This lid closes the head of a swimming robot. It must come off without tools. Datum: x runs aft, z up from the belly.
- Hull rim at z = 40: nose radius 20 about x = −2, width 40, back at x = 75 with 8 mm corners. The rim is 4.5 mm wide. Its outer 1 mm is cut away at the nose (x < 5), for a visor that ends 0.5 mm lower, and at the rear corners, as notches to lift the lid by with a fingernail.
- Magnets in the rim, 5 × 3 mm, all north up: (−15, 0), (20.5, ±13), (67, ±13).
- Seal: 2 mm sponge cord, squeezed by 30%.
- Hold down two circuit boards (x 31–63, y ±9.7 to ±10.7, top at z = 44) and a wire staple (x = 67, top at z = 43).
- Carry a 12 mm square light board, with a 10 mm window at x = 51 seen from above, and a 3 × 16 mm magnetic switch.
- Breathe through an 8 mm membrane disc above the waterline at z = 48.
- Nothing above z = 65. Three a year.

The lid needs a curved roof, a flat seal face and many small seats inside, so I print it in PA12, mill the seal face and paint it. The walls are 2 mm.

Five pockets, 5.1 mm wide and 3.2 mm deep, face the hull's magnets. The lid's own magnets go in north up too, so that each pair attracts and the fields cancel at the switch. The groove is 1.4 mm deep, which squeezes the 2 mm cord by 0.6 mm, or 30%. Four lips reach 1.5 mm into the hull to locate the lid.

Ribs end 0.5 mm above the boards and the staple. They keep these in place without holding the lid off its seal.

The window sits in a shallow oval dish. Its seat is 1.2 mm below the dish floor, at z = 53. A pad beneath carries the light board, which two pegs locate. Another pad takes the switch.

The membrane lies at x = 13, y = −13 in a seat at z = 53.8, nearly 6 mm above the waterline, over a 2.5 mm bore.

The part in build123d (millimetres):

```python
"""Head cover."""

from collections import namedtuple
from build123d import *

WIDTH = 40
BACK = 75
CORNER = 8
HEAD_NOSE = -2
DECK = 40
HEAD_RIDGE = ((-23, 51), (40, 55.5), (76, 54.5))
HEAD_EDGE = 5
HUMP_TOP = 57.5
DISH_L, DISH_W, DISH_Z, DISH_BLEND = 30, 24, 54.2, 0.8
WALL = 2
RIM, RIM_T = 4.5, 2.6
LIP_L, LIP_T, LIP_H, LIP_PLAY = 7, 1.2, 1.5, 0.3
PRINT_PLAY = 0.5  # wherever a face stays as printed
LEAD_IN = 0.4
STEP_R = 13
MAGNET_D = 5
GLUE_PLAY = 0.1
POCKET_H = 3.2
BOSS_R, BOSS_H = 3.7, 4.2
MAGNET_Y, MAGNET_XS = 13, (20.5, 67)
CHEEK_MAGNETS = ((11, -16), (11, 16))  # on the body modules' covers only; the head cover has none
GROOVE_W = 1.6
GROOVE_DEPTH = 1.4
GROOVE_IN = 2.2
Light = namedtuple("Light", "x seat")
HEAD_LIGHT = Light(51, 53)
HEAD_WINDOW_D = 10
STEM_D = 4
LIGHT_Z, LIGHT_BOARD, LIGHT_T, LED_ROOM_D, LED_ROOM_H = 49.5, 12, 0.8, 8, 1.4
PEG_D = 1.2
PEG_AT = ((-4.3, -4.3), (-4.3, 4.3))
VENT_D, VENT_X, VENT_Y, VENT_SEAT = 8, 13, -13, 53.8
VENT_BORE = 2.5
STAPLE_D = 2
STAPLE_X = 67
STAPLE_TOP = 42
BOARD_L, BOARD_H, BOARD_T, BOARD_X, BOARD_Y, BOARD_Z = 32, 28, 1, 47, 9.7, 30
GUIDE_GRIP = 1.2
BOARD_TOP = BOARD_Z + BOARD_H / 2
REED_D = 3
REED_L = 16
REED_X = 33
REED_Z = 52
UP = (Align.CENTER, Align.CENTER, Align.MIN)
DOWN = (Align.CENTER, Align.CENTER, Align.MAX)
SIDES = (-1, 1)


def level(z):
    return Plane.XY.offset(z)


def plan(nose=0, inset=0):
    """A link from above: a round nose and a square back."""
    with BuildSketch() as outline:
        with Locations((nose, 0)):
            Rectangle(BACK - nose - inset, WIDTH - 2 * inset, align=(Align.MIN, Align.CENTER))
            fillet(outline.vertices().group_by(Axis.X)[-1], CORNER - inset)
            Circle(WIDTH / 2 - inset)
    return outline.sketch


def hatch(inset=0):
    """The top of a body module's hull, rim included; the head cover doesn't use it."""
    with BuildSketch() as outline:
        with Locations(((STEP_R + BACK) / 2, 0)):
            RectangleRounded(BACK - STEP_R - 2 * inset, WIDTH - 2 * inset, CORNER - inset)
    return outline.sketch


def magnet_spots(nose=None):
    """Two magnets on each side, and one in the nose where the opening reaches it."""
    return [(x, side * MAGNET_Y) for x in MAGNET_XS for side in SIDES] + ([] if nose is None else [(nose - MAGNET_Y, 0)])


def top_pockets(nose):
    """A module's top cover has two more magnets, on the cheeks."""
    return magnet_spots(nose) + (list(CHEEK_MAGNETS) if nose is None else [])


def rim_line(nose, inset):
    """The edge of an opening, set in: the hatch, or a whole link."""
    return hatch(inset) if nose is None else plan(nose, inset)


def mouth(nose=None):
    """The opening inside a rim, less the magnets' bosses."""
    with BuildSketch() as opening:
        add(rim_line(nose, RIM))
        with Locations(*magnet_spots(nose)):
            Circle(BOSS_R, mode=Mode.SUBTRACT)
    return opening.sketch


def groove(nose=None):
    with BuildSketch() as ring:
        add(rim_line(nose, GROOVE_IN - GROOVE_W / 2))
        add(rim_line(nose, GROOVE_IN + GROOVE_W / 2), mode=Mode.SUBTRACT)
    return ring.sketch


def turned(*corners):
    """A solid of revolution about z, from the corners (diameter, z) of its half section."""
    with BuildPart() as piece:
        with BuildSketch(Plane.XZ):
            Polygon(*[(d / 2, z) for d, z in corners], align=None)
        revolve(axis=Axis.Z)
    return piece.part


def arch(nose, ridge, edge, inset=0):
    """A top cover's body: the link's outline under a roof that arches along it."""
    foot = DECK + (RIM_T if inset else 0)
    with BuildPart() as body:
        extrude(level(foot) * plan(nose, inset), HUMP_TOP - foot)
        with BuildSketch(Plane.XZ):
            with BuildLine():
                roof = ThreePointArc(*[(x, z - inset) for x, z in ridge])
                Polyline(roof @ 1, (ridge[-1][0], DECK), (ridge[0][0], DECK), roof @ 0)
            make_face()
        extrude(amount=WIDTH, both=True, mode=Mode.INTERSECT)
        fillet(body.faces().sort_by(Axis.Z)[-1].edges(), edge - inset)
    return body.part


def lips(z, way):
    """Four lips that locate a cover between the magnets' bosses."""
    length = MAGNET_XS[1] - MAGNET_XS[0] - 2 * (BOSS_R + LIP_PLAY)
    outer = WIDTH / 2 - RIM - LIP_PLAY
    with BuildPart() as tabs:
        with BuildSketch(Plane.YZ.offset(sum(MAGNET_XS) / 2)):
            Polygon((outer - LIP_T, z - way * RIM_T), (outer + 2 * LIP_PLAY, z - way * RIM_T), (outer + 2 * LIP_PLAY, z), (outer, z),
                    (outer, z + way * (LIP_H - LEAD_IN)), (outer - LEAD_IN, z + way * LIP_H), (outer - LIP_T, z + way * LIP_H), align=None)
            mirror(about=Plane.YZ)
        extrude(amount=length / 2, both=True)
        with Locations((sum(MAGNET_XS) / 2, 0, z)):
            Box(length - 2 * LIP_L, WIDTH, 4 * RIM_T, mode=Mode.SUBTRACT)
    return tabs.part


def light_pad(light):
    """The pad under the roof against which an LED's board lies."""
    with BuildPart() as pad:
        with BuildSketch(level(LIGHT_Z)):
            with Locations((light.x, 0)):
                RectangleRounded(LIGHT_BOARD, LIGHT_BOARD, 1)
        extrude(amount=light.seat - LIGHT_Z - LIP_PLAY)
    return pad.part


def light_hole(light, window_d):
    """The window's seat, the hole for its stem, and the room for the LED."""
    top, room = light.seat + 2 * WALL, LIGHT_Z + LED_ROOM_H
    return Pos(X=light.x) * turned((0, LIGHT_Z), (LED_ROOM_D, LIGHT_Z), (LED_ROOM_D, room), (STEM_D + PRINT_PLAY, room),
                                   (STEM_D + PRINT_PLAY, light.seat), (window_d + PRINT_PLAY, light.seat), (window_d + PRINT_PLAY, top), (0, top))


def lid(outside, room, nose, lights):
    """A top cover from its outside and its room: rim, groove, lips, magnets, board keepers and lights."""
    with BuildPart() as cover:
        add(outside)
        add(room, mode=Mode.SUBTRACT)
        extrude(level(DECK) * mouth(nose), RIM_T, mode=Mode.SUBTRACT)
        with Locations(*[(x, y, DECK + RIM_T) for x, y in magnet_spots(nose)]):
            Cylinder(BOSS_R - GLUE_PLAY, BOSS_H - RIM_T, align=UP)
        with Locations(*[(x, y, DECK) for x, y in top_pockets(nose)]):
            Cylinder((MAGNET_D + GLUE_PLAY) / 2, POCKET_H, align=UP, mode=Mode.SUBTRACT)
        extrude(level(DECK) * groove(nose), GROOVE_DEPTH, mode=Mode.SUBTRACT)
        add(lips(DECK, -1))
        add(keepers(outside))
        for light, window_d in lights:
            add(light_pad(light))
            add(light_hole(light, window_d), mode=Mode.SUBTRACT)
    return cover.part


def keepers(outside):
    """Four ribs keep the boards down in their slots, and a fifth the staple in its holes."""
    with BuildPart() as ribs:
        with BuildSketch(level(BOARD_TOP + PRINT_PLAY)):
            with Locations(*[(BOARD_X + end * (BOARD_L - GUIDE_GRIP) / 2, side * (BOARD_Y + BOARD_T / 2)) for end in SIDES for side in SIDES]):
                Rectangle(WALL, 2 * WALL)
        extrude(amount=HUMP_TOP - BOARD_TOP)
        with Locations((STAPLE_X, 0, STAPLE_TOP + STAPLE_D / 2 + PRINT_PLAY)):
            Box(WALL, 2 * WALL, HUMP_TOP - STAPLE_TOP, align=UP)
        add(Pos(Z=-WALL / 2) * outside, mode=Mode.INTERSECT)
    return ribs.part


def dish(grow=0):
    """The oval recess round the head's light, with a rim of 45 degrees."""
    with BuildPart() as recess:
        for rise in (0, HUMP_TOP - DISH_Z + grow):
            with BuildSketch(level(DISH_Z - grow + rise)):
                with Locations((HEAD_LIGHT.x, 0)):
                    SlotOverall(DISH_L + grow + 2 * rise, DISH_W + grow + 2 * rise)
        loft()
    return recess.part


def head_back():
    with BuildPart() as back:
        add(arch(HEAD_NOSE, HEAD_RIDGE, HEAD_EDGE))
        add(dish(), mode=Mode.SUBTRACT)
        floor = back.faces().filter_by(Plane.XY).sort_by(Axis.Z)[-1]
        fillet(back.edges(Select.NEW) + floor.edges(), DISH_BLEND)
    return back.part


with BuildPart() as cover:
    add(lid(head_back(), arch(HEAD_NOSE, HEAD_RIDGE, HEAD_EDGE, WALL) - dish(WALL), HEAD_NOSE, [(HEAD_LIGHT, HEAD_WINDOW_D)]))
    # pegs of the light board
    with Locations(*[(HEAD_LIGHT.x - x, y, LIGHT_Z) for x, y in PEG_AT]):
        Cylinder(PEG_D / 2, LIGHT_T + LEAD_IN, align=DOWN)
    # pad for the reed contact
    with Locations((REED_X, 0, REED_Z)):
        Box(REED_D + WALL, REED_L, WALL, align=UP)
    # boss and seat of the vent
    with Locations((VENT_X, VENT_Y, VENT_SEAT)):
        Cylinder(VENT_D / 2 + PRINT_PLAY, WALL, align=DOWN)
        Cylinder((VENT_D + PRINT_PLAY) / 2, 2 * WALL, align=UP, mode=Mode.SUBTRACT)
        Cylinder(VENT_BORE / 2, 2 * WALL, align=DOWN, mode=Mode.SUBTRACT)

result = cover.part
```
